A resin-cast current transformer for 12 kV needs a conductor that passes through two closed ring cores, already wound, which lie on one horizontal axis with their centres 18 mm either side of the middle; each is 33 mm long with a Ø62 mm opening. Both ends of the conductor turn up to the undersides of two copper pads, 80 × 80 mm, centred 85 mm either side of that middle and 102 mm above the axis; the cores are slid on before the pads are fitted, and at least 14 mm of resin must remain between conductor and windings. It carries 1,250 A continuously and 31.5 kA for 3 s, buried in resin, and the yearly need is 1,200.

A flat busbar of 80 × 10 mm would not enter a Ø62 mm opening, so the conductor is round. Ø32 mm leaves (62 - 32) / 2 = 15 mm of resin all round. It has 804 mm² of copper, which is 1.6 A/mm² in service. A fault puts 39 A/mm² through it, and 3 s of that warms copper by less than 30 K.

One length of ETP bar is bent into a U, so no joint lies inside the cores. The bends have a 50 mm radius on the middle line. Between them 170 - 100 = 70 mm stays straight, just enough for both cores, which span 69 mm. In the bend a core 33 mm long needs an opening of only about 36 mm, so it slides round easily. The legs end square, 102 mm up, for brazing to the pads.

The part in FreeCAD (millimetres):

```python
"""CT primary."""

import math

import FreeCAD as App
import Part
from FreeCAD import Vector

CT_H = 240
CT_PAD = 85
CT_PAD_T = 28
CT_ROD = 32
CT_LOOP_Z = 110


def bent_rod(d, radius, *line):
    """Round stock that is bent along a line of points."""
    start = line[0]
    pieces = []
    for before, corner, after in zip(line, line[1:], line[2:]):
        along = (corner - before).normalize()
        onward = (after - corner).normalize()
        axis = along.cross(onward).normalize()
        turn = along.getAngle(onward)
        setback = radius * math.tan(turn / 2)
        bend = corner - along * setback
        pieces.append(Part.makeCylinder(d / 2, (bend - start).Length, start, along))
        disc = Part.Face(Part.Wire(Part.Circle(bend, along, d / 2).toShape()))
        pieces.append(disc.revolve(bend + axis.cross(along) * radius, axis, math.degrees(turn)))
        start = corner + onward * setback
    pieces.append(Part.makeCylinder(d / 2, (line[-1] - start).Length, start, line[-1] - start))
    return pieces[0].multiFuse(pieces[1:]).removeSplitter()


CT_LEG = CT_H - CT_PAD_T - CT_LOOP_Z

# diameter, bend radius, corners
result = bent_rod(
    CT_ROD, 50,
    Vector(0, -CT_PAD, CT_LEG), Vector(0, -CT_PAD, 0), Vector(0, CT_PAD, 0), Vector(0, CT_PAD, CT_LEG),
)
Part.show(result)
```
